Top cover and load platform of a robot carrier for research groups, who drill it and bolt on their own instruments.

Datum: centre of the body, x across, y along.
- It covers a body of 406 x 610 mm. The wheels turn from x = ±253 outward.
- M5 threads wait below at (±193.5, ±95), (±193.5, ±285) and (0, ±292). Round each stands a hard spacer, 10 mm across; a soft gasket fills the rest of the rim.
- The payload is 110 kg, or 1,080 N, and may stand on one spot in the middle.
- Under the middle, the nearest part is 4 mm away.
- Nothing may stick out of the top, since the vehicle can end up on its back and drive on.
- Rain, mud and boots.
- One for each vehicle, 40 a year.

Sag decides the thickness. A plate held round its edge, 387 mm between the side screws, sinks 1.8 mm under 1,080 N at its centre if it is 6 mm thick. At 4 mm it would sink 6 mm and land on the parts below. The edge really rests on ten spacers, so the true figure will be a little higher, and the remaining 2 mm covers that.

I choose 6061-T6: it drills and taps cleanly for the users' own fixings, needs no paint against rain, and the whole plate weighs 4 kg.

The outline is the body's own, 406 x 610 mm, with 1.5 mm corners. The laser cuts it. The ten 5.5 mm holes are then countersunk to 11.2 mm, so the heads lie flush. The countersink goes 2.9 mm deep, which leaves 3.1 mm of straight hole under each head. No other holes are made, as every user needs a different pattern.

The part in OpenSCAD (millimetres):

```openscad
// Deck.

$fn = 96;

BODY_W = 406;
BODY_L = 610;
SIDE_T = 19;
PANEL_T = 6;
CLEAR_5 = 5.5;
SINK_5 = 11.2;  // ISO 10642 heads
DECK_SCREW_Y = [-285, -95, 95, 285];
DECK_END_INSET = 13;
DECK_SCREWS = [
    for (s = [1, -1], y = DECK_SCREW_Y) [s * (BODY_W - SIDE_T) / 2, y],
    for (s = [-1, 1]) [0, s * (BODY_L / 2 - DECK_END_INSET)]
];
CORNER_R = 1.5;
eps = 0.01;

// Through hole with a 90 degree countersink, head face at z = 0
module countersunk_hole(r, sink_r, depth) {
    rotate_extrude()
        polygon([
            [0, -depth - eps],
            [r, -depth - eps],
            [r, r - sink_r],
            [sink_r + eps, eps],
            [0, eps]
        ]);
}

module deck() {
    difference() {
        linear_extrude(PANEL_T)
            offset(r = CORNER_R)
                square([BODY_W - 2 * CORNER_R, BODY_L - 2 * CORNER_R], center = true);
        for (p = DECK_SCREWS)
            translate([p[0], p[1], PANEL_T])
                countersunk_hole(CLEAR_5 / 2, SINK_5 / 2, PANEL_T);
    }
}

deck();
```
